- Carries a robot's forearm reducer on the front of the elbow housing, and the motor plate's standoffs behind it.
- Datum: the housing's front face, forward positive.
- Housing: 120 mm bore, 6 mm deep; seven M5 threads on 66 mm radius at 0, 50, 90, 130, 230, 270 and 310°.
- Reducer: 110 mm case, back face at +8 mm. Twelve M4 screws on 102 mm, the first at 15°, pass from behind through mount and case into the nose.
- Nose: surrounds the mount from +0.5 mm, with 143 mm inside diameter.
- Reducer's input: 40 mm, turning, reaches back through the middle.
- Standoffs: 10 mm hexagons with M5 studs 9 mm long, seated at −2 mm, at (−40, 0) and (30, ±26).
- Load: bending up to 612 Nm, in the plane through 90° and 270°.
- 300 a year.

Everything here is concentric, so the mount is a disc turned from 6061 tube, then drilled. Aluminium is light and takes the threads.

A 4 mm spigot of 119.88 mm centres it in the housing. The flange is 142 mm across, 0.5 mm clear of the nose all round, and 10 mm thick. A recess 2 mm deep centres the reducer's case, with its floor at +8 mm.

The screws have margin. Over the seven angles the squared heights add up to 4.35 r², so 612 Nm loads the worst M5 with 612/(0.066 × 4.35) = 2.1 kN.

Recess floor and spigot leave a 12 mm web. The standoffs sit 2 mm deep in it, in 12 mm counterbores, with 10 mm of thread for their 9 mm studs. The 60 mm bore clears the turning input by 10 mm all round.

CAD program (build123d, mm):

```python
"""J4 mount."""

from math import cos, hypot, radians, sin
from typing import NamedTuple
from build123d import *

ELBOW_RISE = 130
STOCK = 2.5
LEAD = 0.5  # lead-in of seats and spigots
CLEAR = {3: 3.4, 4: 4.5, 5: 5.5, 6: 6.6, 8: 9, 10: 11}
UP = (0, 0, 1)
DOWN = (0, 0, -1)
REAR = (1, 0, 0)
FRONT = (-1, 0, 0)
FAR = (0, 1, 0)


class Holes(NamedTuple):
    """Holes into a face whose normal points out of the metal. kind: drill, tap or ream; head: a counterbore's diameter, sunk by sink."""
    face: Plane
    points: list
    d: float
    depth: float
    kind: str = "drill"
    through: bool = False
    head: float = 0
    sink: float = 0


class Pocket(NamedTuple):
    """A rounded rectangle cleared from its floor up by rise. void: the width that is open before; island: a round boss that stays;
    flanks: a slot whose width fits."""
    face: Plane
    long: float
    wide: float
    corner: float
    rise: float
    void: float = 0
    island: float = 0
    fit: bool = False
    flanks: bool = False


class Facing(NamedTuple):
    """A face that is cut right across."""
    face: Plane
    long: float
    wide: float
    rise: float = STOCK + 2


def face_at(origin, normal, x=None):
    return Plane(origin, x_dir=x or (FAR if normal[0] else REAR), z_dir=normal)


def level(z, normal=UP):
    return face_at((0, 0, z), normal)


def polar(r, angle):
    return r * cos(radians(angle)), r * sin(radians(angle))


def circle_of(d, count, first=0):
    return [polar(d / 2, first + 360 * k / count) for k in range(count)]


def oblong(face, long, wide, corner=0, at=(0, 0)):
    """A rectangle with round corners; at the limit a slot or a circle."""
    with BuildSketch(face) as sketch, Locations(at):
        if long == wide == 2 * corner:
            Circle(corner)
        elif wide == 2 * corner:
            SlotOverall(long, wide)
        elif corner:
            RectangleRounded(long, wide, corner)
        else:
            Rectangle(long, wide)
    return sketch.sketch


def outline(face, points):
    """A polygon; a third number rounds that corner."""
    turning = sum(a[0] * b[1] - a[1] * b[0] for a, b in zip(points, [*points[1:], points[0]]))
    with BuildSketch(face) as sketch:
        Polygon(*[p[:2] for p in (points if turning > 0 else points[::-1])], align=None)
        for u, v, radius in (p for p in points if len(p) == 3):
            fillet(sketch.vertices().sort_by_distance((u, v, 0))[0], radius)
    return sketch.sketch


def chamfered(profile):
    """The corners (r, z) of a turned profile; a third number chamfers that corner."""
    points = []
    for k, (r, z, *size) in enumerate(profile):
        for other in (profile[k - 1], profile[(k + 1) % len(profile)]) if size else ():
            step = size[0] / hypot(other[0] - r, other[1] - z)
            points.append((r + (other[0] - r) * step, z + (other[1] - z) * step))
        if not size:
            points.append((r, z))
    return points


def revolved(profile, face=Plane.XY, mode=Mode.ADD):
    """Revolves an outline (r, z) about the normal of the face."""
    half = Plane(face.origin, x_dir=face.x_dir, z_dir=-face.y_dir)
    revolve(outline(half, profile), Axis(face.origin, face.z_dir), mode=mode)


def tube(bore, d, start, end, face=Plane.XY, mode=Mode.ADD):
    revolved([(bore / 2, start), (d / 2, start), (d / 2, end), (bore / 2, end)], face, mode)


def machine(*features):
    """Cuts faces, pockets and holes into the piece in hand."""
    for f in features:
        if isinstance(f, Facing):
            extrude(oblong(f.face, f.long, f.wide), f.rise, mode=Mode.SUBTRACT)
        elif isinstance(f, Pocket) and f.island:
            tube(f.island, f.wide, 0, f.rise, f.face, Mode.SUBTRACT)
        elif isinstance(f, Pocket) and f.fit:
            r = f.wide / 2
            revolved([(0, 0), (r, 0), (r, f.rise - LEAD), (r + LEAD, f.rise), (0, f.rise)], f.face, Mode.SUBTRACT)
        elif isinstance(f, Pocket):
            extrude(oblong(f.face, f.long, f.wide, f.corner), f.rise, mode=Mode.SUBTRACT)
        else:
            with Locations(f.face), Locations(*f.points):
                Cylinder(f.d / 2, f.depth, align=(Align.CENTER, Align.CENTER, Align.MAX), mode=Mode.SUBTRACT)
                if f.head:
                    Cylinder(f.head / 2, f.sink, align=(Align.CENTER, Align.CENTER, Align.MAX), mode=Mode.SUBTRACT)


def turned(profile, *features):
    with BuildPart() as piece:
        revolved(chamfered(profile))
        machine(*features)
    return piece.part


ELBOW_BORE = 120
ELBOW_FRONT = -112
J4_FACE = face_at((ELBOW_FRONT, 0, ELBOW_RISE), FRONT)
MOUNT_HOLES = Holes(J4_FACE, [polar(66, a) for a in (0, 50, 90, 130, 230, 270, 310)], 5, 12, "tap")
MOUNT_THICK = 10
UNIT_4_AT = 8
UNIT_4_D = 110
UNIT_4_POINTS = circle_of(102, 12, 15)
PILLAR_POINTS = [(-40, 0), (30, 26), (30, -26)]
PILLAR_SEAT = -2
MOUNT_PROFILE = [(30, -4, LEAD), (ELBOW_BORE / 2 - 0.06, -4, LEAD), (ELBOW_BORE / 2 - 0.06, 0), (71, 0), (71, MOUNT_THICK, LEAD),
                 (UNIT_4_D / 2, MOUNT_THICK, LEAD), (UNIT_4_D / 2, UNIT_4_AT), (30, UNIT_4_AT)]
MOUNT_CUTS = [Holes(level(MOUNT_THICK), MOUNT_HOLES.points, CLEAR[5], MOUNT_THICK, through=True),
              Holes(level(UNIT_4_AT), UNIT_4_POINTS, CLEAR[4], 12, through=True),
              Holes(level(-4, DOWN), PILLAR_POINTS, 5, 12, "tap", True, head=12, sink=4 + PILLAR_SEAT)]

result = turned(MOUNT_PROFILE, *MOUNT_CUTS)
```
